Job: the lower side panel of an indoor serving robot. It hides casters and frame, and takes knocks from shoes and mops.

Everything follows one vertical axis. The panel is screwed on through three ABS blocks that get bonded to its back. They stand 70 to 80 mm above the floor, at 0 and 14 degrees to either side, and their outer faces lie on a radius of 456.9 mm. The body panel above has its foot at 124 mm height on a radius of 460, and the two should look flush. At each end a corner piece begins 159 mm from the centre line. Its edges set the lines to carry on: foot at 40 mm, top at 104, and a bevel from 92 upward that leans in by 9. At 40 mm height a swivelling caster sweeps out to a radius of 456, and higher up to less. At 104 mm height a sprung drive wheel reaches out to a radius of 445 when it is pushed fully up.

We build 120 of these a year, in white.

The space in which to put a wall is narrow: flush at 460 mm outside, and a caster passing at 456 inside. A 3 mm sheet fills it, with its inner face at 457, where the three blocks also bond. That leaves the caster 1 mm.

White ABS suits it. The sheet needs no paint, takes knocks, and can be solvent-bonded to ABS blocks, so no screw shows on the face. Vacuum forming gives the long bow and the bevel from one simple form, which 120 pieces a year can carry.

The panel is 310 mm wide, trimmed square, with about 4 mm to the corner piece at each end. It runs from 40 to 104 mm above the floor. The bevel, 9 mm in over 12 mm of height, carries on the corner pieces' line and also stiffens the upper edge, which has no block behind it. At the top its inner side is at a radius of 447 mm, which leaves the drive wheel 2 mm.

CAD program (FreeCAD, mm):

```python
"""Side skirt. The panel's vertical axis stands at x = 0, y = 231, and its face looks to -y; z is the height above the floor."""

import math
import FreeCAD as App
import Part
from FreeCAD import Vector

WALL = 3
DOME_BACK = 231  # y of the vertical axis that the panel follows
DOME_R = 460
SKIRT_Z, SKIRT_EDGE_Z, SKIRT_TOP, SKIRT_BEVEL, SKIRT_HALF = 40, 92, 104, 9, 155

DOME_AXIS = (Vector(0, DOME_BACK, 0), Vector(0, 0, 1))
SWEEP = 28  # half the angle over which a panel's body is turned


def about_dome_axis(profile):
    """Revolve a closed profile of (radius, height) corners about the panel's axis."""
    points = [Vector(0, DOME_BACK - r, z) for r, z in profile]
    face = Part.Face(Part.makePolygon(points + points[:1]))
    face.rotate(*DOME_AXIS, -SWEEP)
    return face.revolve(*DOME_AXIS, 2 * SWEEP)


def skirt_side(inset):
    """One side of the skirt's wall with its bevelled top edge, from the foot up."""
    bevel = math.atan2(SKIRT_BEVEL, SKIRT_TOP - SKIRT_EDGE_Z)
    edge = SKIRT_EDGE_Z - inset * math.tan(bevel / 2)
    r = DOME_R - inset
    return [(r, SKIRT_Z), (r, edge), (r - (SKIRT_TOP - edge) * math.tan(bevel), SKIRT_TOP)]


wall = about_dome_axis(skirt_side(0) + skirt_side(WALL)[::-1])
box = Part.makeBox(2 * SKIRT_HALF, 140, 80, Vector(-SKIRT_HALF, -250, SKIRT_Z - 5))

result = wall.common(box)
Part.show(result)
```
